Please design one pole of a robot's charging face. Spring contacts in the dock press on it and wipe across it at every docking; it carries 15 A at 48 V.

It is let into the front of a plastic block 155 mm wide, 66 mm high and 12 mm thick, along one long edge. The other pole takes the opposite edge, and 22 mm of plastic must remain between them. Behind it, two brass bushes with a 10 mm end face and a 5.5 mm bore take the current away. They sit 52 mm either side of the middle, 11 mm in from the block's edge, and M5 countersunk screws clamp through them. Nothing may stand proud of the front.

Indoor air, 600 a year.

The dock should find metal wherever it lands, so the bar runs the full 155 mm. Two poles and 22 mm of plastic share 66 mm, which makes each bar 22 mm high.

Current doesn't set the section: 15 A through 22 x 4 mm is 0.17 A/mm². The screw heads do. An M5 countersink is 3.1 mm deep, so a 4 mm bar hides the head and keeps 0.9 mm under it, backed by the end of the bush. The contacts then wipe over a flat face.

Copper keeps the contact resistance low and comes as flat bar, though 22 mm is not a usual stock width. The part is milled to width from 25 x 4 mm bar, sawn to length, drilled 5.5 mm at two places 104 mm apart, and countersunk from the front. Its back stays flat, because the clamped joint between bar and bush carries the current.

CAD program (FreeCAD, mm):

```python
"""Contact bar."""

import FreeCAD as App
import Part
from FreeCAD import Vector

CHARGE_W = 155
BAR_H = 22
BAR_T = 4
BAR_SCREW_X = 52
CLEAR = {3: 3.4, 4: 4.5, 5: 5.5, 6: 6.6, 8: 9}  # ISO 273 medium


def holes(d, z0, z1, points):
    return [Part.makeCylinder(d / 2, z1 - z0, Vector(x, y, z0)) for x, y in points]


def countersinks(m, points, z):
    """Seats for ISO 10642 heads in the face at height z."""
    depth = 0.62 * m
    return [Part.makeCone(m / 2, 1.12 * m, depth, Vector(x, y, z - depth)) for x, y in points]


piece = Part.makeBox(CHARGE_W, BAR_H, BAR_T, Vector(-CHARGE_W / 2, -BAR_H / 2, 0))
screws = [(s * BAR_SCREW_X, 0) for s in (-1, 1)]
for tool in holes(CLEAR[5], 0, BAR_T, screws) + countersinks(5, screws, BAR_T):
    piece = piece.cut(tool)

result = piece.removeSplitter()
Part.show(result)
```
